This is the front housing of a small servo motor: it bolts to the machine and holds the front bearing. Datum is the flange face, z rearwards, on the motor axis.

Machine side: 60 square, pilot 50 h7 x 3 ahead of the face, four 5.5 holes on a 70 circle on the diagonals. M5 washers, 10 across, sit behind the flange. A 14 shaft runs through.

The bearing (35 outside, 10 wide) lies at z -0.3 to 9.7, slides axially and takes 390 N radially. A spring washer ahead of it needs 1.2 of room and pushes with 98 N.

At z 9 a 59.6 square tube butts on, bore 56.5 H7, pulled up by M3 screws reaching z 3.6 at (-16.4, 26) and each quarter turn. Winding ends, potted in epoxy, reach z 7.3 between radii 20.5 and 26.8, and z 8.7 from there in to 17.9. Outside radius 27 the epoxy fills the tube from z 10.8 rearwards. About 20 W leaves through the flange. 50,000 a year.

The flange has to carry load and heat, and the bearing must be true to both pilot and tube. At 50,000 a year I die-cast it in A380 with 1.5° of draft, then turn the pilot, the 35.012 bearing seat and the tube's spigot.

The flange is 6 thick. Behind it the corners are fluted 10.2 deep so the M5 washers sit flat. The seat starts at z -1.5, which leaves the spring washer its 1.2 and a 1.5 wall in front with a 14.5 hole for the shaft. It ends at z 8.4, just short of the winding, with a 0.5 lead-in.

A ring-shaped recess down to z 2.5 makes room for the winding ends and keeps the casting's walls more even. It leaves a boss 2.5 to 3 thick round the bearing. The spigot is 1.5 long with 0.02 play.

The M3 holes are 6.2 deep. The screws engage 5.4, and 2.8 of metal stays closed towards the machine.

CAD program (OpenSCAD, mm):

```openscad
// Front bracket.

$fn = 96;

SIDE = 60;
BODY_SIDE = 59.6;
FLUTE_DEPTH = 10.2;
FLUTE_R = 5;  // a flute clears an ISO 7089 M5 washer
FRAME_Z = 9;
CAST_DRAFT = 1.5;
EDGE = 0.3;
FLANGE_T = 6;
FLANGE_R = 5;
FLANGE_EDGE = 0.4;
PILOT_D = 50 - 0.012;
PILOT_H = 3;
MOUNT_CIRCLE = 70;
MOUNT_D = 5.5;
BODY_SCREW = [-16.4, 26];
BODY_THREAD_L = 6.2;
FRONT_BEARING = [17, 35, 10];
FRONT_SEAT_D = FRONT_BEARING[1] + 0.012;
LEAD_IN = 0.5;
WASHER_Z = -1.5;
SHAFT_HOLE = 14.5;
FRONT_BOSS_Z = 8.4;
SPIGOT_L = 1.5;
SPIGOT_PLAY = 0.02;
FRONT_CORING = [20.5, 26.7, 2.5];
STATOR_D = 56.5;

BODY_EDGE = 1;  // fillet where a flute meets the side
CORING_R = 1;   // fillet at the floor of the coring
LAP = 0.002;    // the body's sides stand this far inside the flange's
EPS = 0.01;

pilot = PILOT_D / 2;
spigot = (STATOR_D - SPIGOT_PLAY) / 2;
top = FRAME_Z + SPIGOT_L;
inner = FRONT_CORING[0];
outer = FRONT_CORING[1];
floor_z = FRONT_CORING[2];
flute_z = FLANGE_T - 2 * FLANGE_EDGE;

// The point at a radius, turned from the y axis.
function polar(r, angle) = [-r * sin(angle), r * cos(angle)];

function pinwheel(p) = [[p.x, p.y], [-p.y, p.x], [-p.x, -p.y], [p.y, -p.x]];

function arc(x, y, r, from, to, steps) =
    [for (i = [0:steps]) let (a = from + (to - from) * i / steps)
        [x + r * cos(a), y + r * sin(a)]];

module holes(d, z0, z1, spots = [[0, 0]]) {
    for (p = spots)
        translate([p.x, p.y, z0]) cylinder(d = d, h = z1 - z0);
}

// Drafted plate, chamfered below and rounded above.
module flange() {
    d = CAST_DRAFT;
    e = FLANGE_EDGE;
    arc_x = FLANGE_R - (FLANGE_T - e) * tan(d) - e / cos(d);
    c = SIDE / 2 - FLANGE_R;
    hull()
        for (x = [-c, c], y = [-c, c])
            translate([x, y, 0])
                rotate_extrude()
                    polygon(concat(
                        [[0, 0], [FLANGE_R - e, 0], [FLANGE_R - e * sin(d), e * cos(d)]],
                        arc(arc_x, FLANGE_T - e, e, d, 90, 6),
                        [[0, FLANGE_T]]));
}

// A quarter of the body's outline at a height, with one flute.
function quarter(z) =
    let (side = SIDE / 2 - z * tan(CAST_DRAFT) - LAP,
         c = BODY_SIDE / 2 - FLUTE_DEPTH + FLUTE_R,
         r = FLUTE_R - (FRAME_Z - z) * tan(CAST_DRAFT),
         e = BODY_EDGE)
    concat(arc(side - e, c - r - e, e, 0, 90, 8),
           arc(c, c, r, 270, 180, 24),
           arc(c - r - e, side - e, e, 0, 90, 8));

function outline(z) =
    let (q = quarter(z))
    [for (i = [0:3], p = q) let (s = pinwheel(p)[i]) [s.x, s.y, z]];

// Drafted body between the flutes.
module fluted_body() {
    low = outline(flute_z);
    high = outline(FRAME_Z);
    n = len(low);
    polyhedron(
        points = concat(low, high),
        faces = concat(
            [[for (i = [0:n - 1]) i]],
            [[for (i = [0:n - 1]) 2 * n - 1 - i]],
            [for (i = [0:n - 1]) [i, n + i, n + (i + 1) % n]],
            [for (i = [0:n - 1]) [i, n + (i + 1) % n, (i + 1) % n]]),
        convexity = 6);
}

// Half section of the groove around the bearing boss, and the space above the boss.
module coring() {
    z = top + 2 * CORING_R;
    offset(r = CORING_R, $fn = 32) offset(delta = -CORING_R)
        polygon([[inner, floor_z], [outer, floor_z],
                 [outer + 0.5 * (z - floor_z) / (top - floor_z), z],
                 [inner - 0.5 * (z - floor_z) / (FRONT_BOSS_Z - floor_z), z]]);
    translate([-1, FRONT_BOSS_Z]) square([inner + 1, z - FRONT_BOSS_Z]);
}

// Half section of a chamfer at the mouth of a bore that runs down from z.
module lead_in(d, z, size = LEAD_IN) {
    polygon([[-1, z + EPS], [d / 2 + size + EPS, z + EPS],
             [d / 2 - EPS, z - size - EPS], [-1, z - size - EPS]]);
}

// Pilot, spigot and bearing seat.
module core() {
    rotate_extrude(convexity = 6)
        difference() {
            polygon([[0, -PILOT_H], [pilot - EDGE, -PILOT_H], [pilot, EDGE - PILOT_H],
                     [pilot, 0], [spigot, 0],
                     [spigot, top - EDGE], [spigot - EDGE, top], [0, top]]);
            coring();
            translate([-1, WASHER_Z]) square([FRONT_SEAT_D / 2 + 1, top - WASHER_Z]);
            lead_in(FRONT_SEAT_D, FRONT_BOSS_Z);
            translate([-1, -PILOT_H - 1]) square([SHAFT_HOLE / 2 + 1, PILOT_H + 1]);
        }
}

union() {
    difference() {
        union() {
            flange();
            fluted_body();
        }
        // room for the core, which overlaps the rim
        holes(2 * (outer + 1), -EPS, top);
        holes(MOUNT_D, -EPS, FLANGE_T + EPS, pinwheel(polar(MOUNT_CIRCLE / 2, 45)));
        holes(3, FRAME_Z - BODY_THREAD_L, FRAME_Z + EPS, pinwheel(BODY_SCREW));
    }
    core();
}
```
